A clamp lever locks the tilt of a stage light by pulling an M8 stud through one leg of its yoke. Design what goes between the lever and the leg.

The leg is 6063 aluminium, 35 mm wide, with a groove along its outer face, 17 mm wide and 2.5 mm deep; the stud's hole in the groove's floor is 9 mm. Heights count outward from the leg's outer face. The stud has a 14 mm flange that bears on your part and turns on it under load. Below the flange its shank is 20 mm long. The thread it screws into begins 12 mm below the datum, and at least 5 mm must engage. A plastic cover beside the lever leaves a round space of 29 mm.

A hard pull gives 6.5 kN, thousands of times over the lamp's life. 3,000 a year.

A flat washer would bridge the groove and bend under 6.5 kN. This one carries the force down to the groove's floor instead.

It is turned from free-cutting steel 11SMnPb30 and blackened. A 16 mm boss fits the 17 mm groove and stands on its floor. Around the 9 mm hole that leaves 137 mm² of contact, so the aluminium sees 6,500 / 137 = 47 MPa, which it bears without denting.

Above the boss is a 28 mm flange, inside the 29 mm space. Its underside stays 0.2 mm clear of the leg's ridges, so the boss always seats first. The top is 2 mm above the ridges. Of the 20 mm shank that leaves 6 mm in the thread.

The bore is 8.5 mm, free on the M8 stud.

The part in FreeCAD (millimetres):

```python
"""Lever washer."""

import FreeCAD as App
import Part
from FreeCAD import Vector

groove_w, groove_depth = 17, 2.5
lever_washer = (28, 2)
lever_thread = 8
washer_bore = lever_thread + 0.5
flange_z = 0.2

hub = Part.makeCylinder(
    groove_w / 2 - 0.5, groove_depth + flange_z, Vector(0, 0, -groove_depth)
)
flange = Part.makeCylinder(
    lever_washer[0] / 2, lever_washer[1] - flange_z, Vector(0, 0, flange_z)
)
bore = Part.makeCylinder(
    washer_bore / 2, groove_depth + lever_washer[1] + 2, Vector(0, 0, -groove_depth - 1)
)

body = hub.fuse(flange).cut(bore)

result = body
Part.show(result)
```
